The thin steel cup of a strain wave gear is bolted to a tool flange by eight M3 screws whose heads lie inside the cup. We need something under those heads.

The cup's boss is Ø32 with a 16 mm hole. The screws sit on Ø24, every 45°, first at 0°. Between them, at 22.5°, 112.5°, 202.5° and 292.5° on the same circle, are four Ø3 dowels, which end 0.5 mm below the boss's face and must never work their way out. They carry the twisting load of 56 N m; the screws only clamp. A rotating screw head comes down to 13 mm above the boss, so keep everything, M3 heads included, below 10 mm.

It lives in grease at the wrist of a handling arm. 1,000 a year, one each.

A flat washer common to all eight screws does two jobs. It spreads the heads' pressure over the boss, and it covers the four dowel holes, so the dowels can rise no more than 0.5 mm.

Its outline copies the boss: Ø32 outside, Ø16 inside. Eight 3.4 mm holes on Ø24 leave 2.3 mm of metal on either side, and the 5.5 mm heads rest wholly on the ring. There are no holes at the dowels' places.

The ring is 2 mm thick. With 3 mm heads on top it stands 5 mm above the boss, half of what is allowed. As the dowels take the torque, the ring sees only pressure, and S235 is enough. A laser cuts it complete from sheet; zinc plating protects it in the store.

CAD program (CadQuery, mm):

```python
"""Clamp ring."""

import cadquery as cq

CLEARANCE = {3: 3.4, 4: 4.5, 5: 5.5, 6: 6.6, 8: 9, 10: 11, 12: 13.5, 16: 18}

CUP_CIRCLE = 24
CUP_SCREWS = 8
CLAMP_RING_T = 2

result = (
    cq.Workplane("XY")
    .circle(16)
    .circle(16 / 2)
    .polarArray(CUP_CIRCLE / 2, 0, 360, CUP_SCREWS)
    .circle(CLEARANCE[3] / 2)
    .extrude(CLAMP_RING_T)
)
```
